One shaft carries a servo motor's rotor, its encoder and the customer's steering wheel. Positions are from the mounting face, positive into the motor.

Output end: 22 h6, ending at -57 mm, with a 6 × 6 × 40 key and an M6 end thread. A lip seal runs on 24 mm at -3 to 4 mm. The front bearing, 25 mm bore, sits at 8 to 23 mm and locates the shaft both ways. The rotor core, 32 mm bore with a 6 mm tongue, lies at 36 to 116 mm, between two 5 mm rings. The rear bearing, 20 mm bore, starts at 141 mm. The encoder needs a 1:10 taper, 9 mm at 170 mm and 16 mm long, with an M4 thread.

Loads are 525 N sideways at the output end and 20 N m. 4,000 a year.

The rotor's pieces, the rear bearing and the encoder go on from the rear, so diameters fall that way: a 38 mm collar, the 32 mm core seat, a 26 mm shoulder, the 20 mm journal, a 12 mm neck and the taper. The collar, 5 mm long and ending at 31 mm, takes the press force of the first ring and the core.

It is C45, turned from bar. The keyways are milled, the seal's track is hardened against wear, and the seats are ground between centres so they run true to each other. The core seat is 32.05 mm for a press fit, with a keyway 2.8 mm deep for the tongue.

The nominal bending stress is highest at the inner end of the output keyway, at -9 mm: 525 N × 48 mm over 882 mm³ is 29 MPa, which C45 carries easily. A 31 mm shoulder and a circlip groove hold the front bearing between them.

The model, in build123d:

```python
"""Shaft."""

from functools import cache
from math import acos, radians, sin, tan
from build123d import *

LEAD_IN = 0.5
PITCH = {3: 0.5, 4: 0.7, 5: 0.8, 6: 1, 8: 1.25}
DRILL_POINT = 140
PILOT_HEIGHT = 5
SEAL = (24, 40, 7)  # radial lip seal
FRONT_BEARING, FRONT_BEARING_AT = (25, 52, 15), 8  # 6205, locates the shaft
REAR_BEARING, REAR_BEARING_AT = (20, 47, 14), 141  # 6204, floats
JOURNAL_GRIP = 0.012
SHEET, SHEETS, STACK_AT = 0.5, 160, 36
STACK = SHEET * SHEETS
STACK_END = STACK_AT + STACK
CORE_SEAT = 32
CORE_GRIP = 0.05
CORE_KEY = 6
CORE_KEY_DEPTH = 2.8
RING = 5
SHAFT, SHAFT_END, SHAFT_PLAY = 22, -57, 0.01  # 22 h6 with a DIN 6885 key and an M6 end thread
KEY, KEY_LENGTH, KEY_FROM, KEY_PROUD, KEY_GRIP = 6, 40, 8, 2.5, 0.03
JOURNAL_FROM, CLIP_GROOVE, CLIP = 4.5, 23.9, 1.2  # DIN 471 groove for 25
FRONT_SHOULDER, COLLAR, COLLAR_LENGTH, REAR_SHOULDER = 31, 38, 5, 26
NECK, NECK_END = 12, 166
TAPER, TAPER_AT, TAPER_LENGTH, TAPER_RATE = 9, 170, 16, 0.1  # the encoder's hub is drawn onto this 1:10 cone by its screw
TAIL_END = TAPER_AT + TAPER_LENGTH
END_THREAD, END_DRILL, END_CENTRE = 14, 18, 8
TAIL_THREAD, TAIL_DRILL, TAIL_CENTRE = 9, 11.5, 4.8


def outline(corners, plane=Plane.XY):
    """A face through corners (x, y) or (x, y, radius)."""
    points = [Vector(*c[:2]) for c in corners]
    rounds = []
    for before, corner, after, c in zip(points[-1:] + points, points, points[1:] + points, corners):
        u, v = (before - corner).normalized(), (after - corner).normalized()
        half, radius = acos(max(u.dot(v), -1)) / 2, c[2] if len(c) > 2 else 0
        rounds.append((corner + u * radius / tan(half), corner + (u + v).normalized() * radius * (1 / sin(half) - 1), corner + v * radius / tan(half)) if radius else (corner, None, corner))
    edges = []
    for (start, middle, end), (onward, _, _) in zip(rounds, rounds[1:] + rounds):
        edges += [Edge.make_three_point_arc(start, middle, end)] if middle is not None else []
        edges += [Edge.make_line(end, onward)] if (onward - end).length > 1e-6 else []
    with BuildSketch(plane) as face:
        add(Face(Wire(edges)))
    return face.sketch


def half_section(corners):
    """Corners (radius, z) of a turned shape."""
    return outline(corners, Plane.XZ)


@cache
def blind_thread(size, thread, drill):
    """What a tapped blind hole takes away, from z = 0 down."""
    core = (size - PITCH[size]) / 2
    with BuildPart() as hole:
        revolve(half_section([(0, 0), (size / 2, 0), (size / 2, -thread), (core, -thread), (core, -drill), (0, -drill - core / tan(radians(DRILL_POINT / 2)))]), Axis.Z)
    return hole.part


def facing_down(points, z):
    return [Location((x, y, z), (180, 0, 0)) for x, y in points]


COLLAR_END = STACK_AT - RING
SEAT_END = STACK_END + RING + 2
KEY_AT = SHAFT_END + KEY_FROM + KEY_LENGTH / 2
KEY_FLOOR = SHAFT / 2 + KEY_PROUD - KEY
CORE_SLOT_FROM = STACK_AT - 1


def shaft_front(stock=0.0):
    """The shaft's outside from its output end to the collar; stock is what the ground faces carry until then."""
    end, seal, journal = (SHAFT - SHAFT_PLAY) / 2 + stock, SEAL[0] / 2 + stock, (FRONT_BEARING[0] + JOURNAL_GRIP) / 2 + stock
    shoulder = FRONT_BEARING_AT + FRONT_BEARING[2]
    return [(end - 1 - stock, SHAFT_END), (end, SHAFT_END + 1 + stock), (end, -PILOT_HEIGHT), (seal - 0.4 - stock, -PILOT_HEIGHT), (seal, 1 + 2.5 * stock - PILOT_HEIGHT),
            (seal, JOURNAL_FROM), (journal, JOURNAL_FROM + 0.8), (journal, shoulder), (FRONT_SHOULDER / 2, shoulder), (FRONT_SHOULDER / 2, COLLAR_END - COLLAR_LENGTH),
            (COLLAR / 2 - LEAD_IN, COLLAR_END - COLLAR_LENGTH), (COLLAR / 2, COLLAR_END - COLLAR_LENGTH + LEAD_IN)]


def shaft_rear(stock=0.0):
    """From the encoder tail to the collar."""
    cone, journal, seat = TAPER / 2 + stock, (REAR_BEARING[0] + JOURNAL_GRIP) / 2 + stock, (CORE_SEAT + CORE_GRIP) / 2 + stock
    journal_end = REAR_BEARING_AT + REAR_BEARING[2] + 1
    return [(cone - TAPER_RATE * TAPER_LENGTH / 2, TAIL_END), (cone, TAPER_AT), (cone, NECK_END), (NECK / 2, NECK_END - 1), (NECK / 2, journal_end),
            (journal - LEAD_IN - stock, journal_end), (journal, journal_end - 1 - 2 * stock), (journal, REAR_BEARING_AT), (REAR_SHOULDER / 2, REAR_BEARING_AT), (REAR_SHOULDER / 2, SEAT_END),
            (seat - LEAD_IN - stock, SEAT_END), (seat, SEAT_END - 1.5 - 3 * stock), (seat, COLLAR_END), (COLLAR / 2, COLLAR_END)]


with BuildPart() as shaft:
    revolve(half_section([(0, SHAFT_END), *shaft_front(), *reversed(shaft_rear()), (0, TAIL_END)]), Axis.Z)
    with BuildSketch(Plane.XZ):
        with Locations((CLIP_GROOVE / 2, FRONT_BEARING_AT)):
            Rectangle(2, CLIP + 0.1, align=(Align.MIN, Align.MAX))
    revolve(axis=Axis.Z, mode=Mode.SUBTRACT)
    with BuildSketch(Plane.YZ.offset(KEY_FLOOR)):
        with Locations((0, KEY_AT)):
            SlotOverall(KEY_LENGTH, KEY - KEY_GRIP, rotation=90)
    extrude(amount=KEY, mode=Mode.SUBTRACT)
    with BuildSketch(Plane.YZ.offset(CORE_SEAT / 2 - CORE_KEY_DEPTH)):
        with Locations((0, (CORE_SLOT_FROM + SEAT_END) / 2)):
            SlotCenterToCenter(SEAT_END - CORE_SLOT_FROM, CORE_KEY, rotation=90)
    extrude(amount=CORE_KEY, mode=Mode.SUBTRACT)
    with Locations(*facing_down([(0, 0)], SHAFT_END)):
        add(blind_thread(6, END_THREAD, END_DRILL), mode=Mode.SUBTRACT)
    with Locations((0, 0, TAIL_END)):
        add(blind_thread(4, TAIL_THREAD, TAIL_DRILL), mode=Mode.SUBTRACT)
    revolve(half_section([(0, SHAFT_END), (END_CENTRE / 2, SHAFT_END), (0, SHAFT_END + END_CENTRE / 2 / tan(radians(30)))]), Axis.Z, mode=Mode.SUBTRACT)
    revolve(half_section([(0, TAIL_END), (TAIL_CENTRE / 2, TAIL_END), (0, TAIL_END - TAIL_CENTRE / 2 / tan(radians(30)))]), Axis.Z, mode=Mode.SUBTRACT)

result = shaft.part
```
